- Holds the fixed end of a thin bellows and closes the valve chamber round a moving stem. Its welds are a seal between vapour and air.
- Datum: outer face of the valve body, outward positive.
- Body, 316L: recess 15.5 diameter, floor at -2, over a 14.8 chamber.
- Bonnet: stands on the datum face, bore 10.8. It needs centring, and the ring's weld must not touch it.
- Bellows, 316L: cuff bore 6.8, ply 0.075, end at +1.5, first fold 2 mm further out.
- Stem: 4.5 diameter, slides 1.5. Its 7 mm tip rises to +0.2 when open.
- Vacuum to 2 bar absolute, bake at 200 °C.
- Two in each product, 200 a year.

Everything here serves two thin welds. The ring is turned from 316L, like both of its partners.

Its rim is 15.4 across and only 0.8 thick, so a laser welds it right through to the body and leaves no pocket behind. In the recess the rim's top lies 1.2 mm below the body's face, clear of the bonnet.

A 10.7 spigot rises from the rim to +1.5 and centres the bonnet's 10.8 bore. From it stands a lip, 6.8 outside and 0.4 thick, thin enough to melt together with a 0.075 cuff. It reaches 1.5 mm into the cuff and stops short of the first fold.

The 6.0 bore leaves 0.75 round the stem. An 8.6 hollow, 2.7 deep from below, gives the open tip 0.5 mm of headroom.

The model, in CadQuery:

```python
"""Weld ring."""

import cadquery as cq

RING_SEAT_D, RING_SEAT_DEPTH, RING_T = 15.5, 2, 0.8  # the ring's rim is welded right through, clear of the bonnet
BELLOWS_BORE = 6.8
WELD_LIP, LIP_REACH = 0.4, 1.5  # ring and stem each centre a cuff on a thin lip, welded short of the first fold
BONNET_BORE = 10.8
PLAY = 0.1
SPIGOT_L, HOLLOW_D, HOLLOW_DEPTH = 1.5, 8.6, 2.7
RING_D, RING_TOP, SPIGOT_D = RING_SEAT_D - PLAY, RING_T - RING_SEAT_DEPTH, BONNET_BORE - PLAY
RING_BORE = BELLOWS_BORE - 2 * WELD_LIP


def turned(*outline):
    """A solid of revolution about z, from (diameter, z) corners."""
    return cq.Workplane("XZ").polyline([(d / 2, z) for d, z in outline]).close().revolve(360, (0, 0), (0, 1))


RING = [(BELLOWS_BORE, SPIGOT_L + LIP_REACH), (BELLOWS_BORE, SPIGOT_L), (SPIGOT_D, SPIGOT_L), (SPIGOT_D, RING_TOP), (RING_D, RING_TOP),
        (RING_D, -RING_SEAT_DEPTH)]

ring = (
    turned((0, -RING_SEAT_DEPTH), (0, SPIGOT_L + LIP_REACH), *RING)
    .faces("<Z")
    .workplane(origin=(0, 0, 0))
    .cboreHole(RING_BORE, HOLLOW_D, HOLLOW_DEPTH)
)

result = ring
```
